- Brings one pole of a row of AAA cells out of a toy controller's battery bay to a soldered lead.
- Datum: the cell's axis where it meets the contact's plane; z toward the bay's roof.
- Slot: pushed in toward the roof, which is at z = 5.3. It is 9.65 mm wide there, slightly wider at the mouth, and takes sheet 0.3 mm thick.
- Roof: 1.4 mm thick, with an opening 3.8 mm wide for the way out. The lead is soldered above it.
- Bay's end wall: 0.95 mm in front of the contact's plane, with an opening 8.2 mm wide before the contact, from the roof down to the mouth. A cell's plus pip stands at least 0.8 mm proud; a reversed cell's flat end must not touch.
- One of the two also carries a soldered coil spring, 4.6 mm inside.
- Current 35 mA; cells may leak.
- 100,000 a year.

The plus pip may be only 0.8 mm long, yet the contact lies 0.95 mm behind the end wall. A flat plate would miss it. A dimple 0.5 mm high brings the metal to 0.45 mm behind the wall: the shortest pip reaches it, and the flat end of a reversed cell stays 0.45 mm away. The dimple's foot is 4 mm across, so it also centres the spring.

The blank is 0.3 mm DC01 steel, stamped with the dimple in the same tool. At 35 mA steel conducts well enough, and nickel takes solder and resists leaking cells.

The plate is 9.4 mm wide and slides in easily. A barb on each side widens it to 9.8 mm and bites into the slot. The leading corners are bevelled.

A tail 3.2 mm wide and 5 long passes through the roof. Its 1 mm hole for the lead lies 2 mm above the plastic, to spare it the soldering heat.

The model, in CadQuery:

```python
"""Terminal contact, lying flat. The origin is the middle of its leading edge, 5.3 above the brief's datum; y points to the roof, z away from the cell."""

import math
import cadquery as cq

AAA_PITCH = 11
AAA_Z = 7.1
CONTACT_T, CONTACT_W, CONTACT_Z, TAIL = 0.3, 9.8, (2.6, 12.4), (3.2, 5)
TAIL_HOLE = (1, 3.4)  # across, and how far up
DIMPLE_D, DIMPLE_H = 3, 0.5  # it reaches the shortest pip of IEC LR03, 0.8, and centres a spring; a cell put in backwards stays 0.45 off it


def pins(places, d, root, tip, draft):
    """Round bosses or holes along z, d across at their tip and wider toward their root."""
    length = abs(tip - root)
    pin = cq.Solid.makeCone(
        d / 2 + length * math.tan(math.radians(draft)),
        d / 2,
        length,
        cq.Vector(0, 0, root),
        cq.Vector(0, 0, tip - root),
    )
    return cq.Workplane("XY").pushPoints(places).eachpoint(lambda loc: pin.moved(loc), True)


def contact_outline(width, tail=False):
    """Flat, about the middle of the edge that goes in first; a barb on each side bites into the slot."""
    high, w = CONTACT_Z[1] - CONTACT_Z[0], width / 2
    side = [(w - 0.2, -high), (w - 0.2, -3.5), (w, -3.3), (w - 0.2, -2), (w - 0.2, -0.4), (w - 0.6, 0)]
    if tail:
        side += [(TAIL[0] / 2, 0), (TAIL[0] / 2, TAIL[1])]
    return side + [(-x, y) for x, y in reversed(side)]


def dimple_places(cells):
    """On a contact for one cell or two, where their axes meet it."""
    return [((k - (cells - 1) / 2) * AAA_PITCH, AAA_Z - CONTACT_Z[1]) for k in range(cells)]


def dimples(cells, face):
    """Pressed out of one face of a contact, toward the cells."""
    return pins(dimple_places(cells), DIMPLE_D, face, face - DIMPLE_H, 45)


contact = (
    cq.Workplane("XY")
    .polyline(contact_outline(CONTACT_W, True))
    .close()
    .moveTo(0, TAIL_HOLE[1])
    .circle(TAIL_HOLE[0] / 2)  # for the lead
    .extrude(CONTACT_T)
    .union(dimples(1, 0))
    .cut(dimples(1, CONTACT_T))
)

result = contact
```
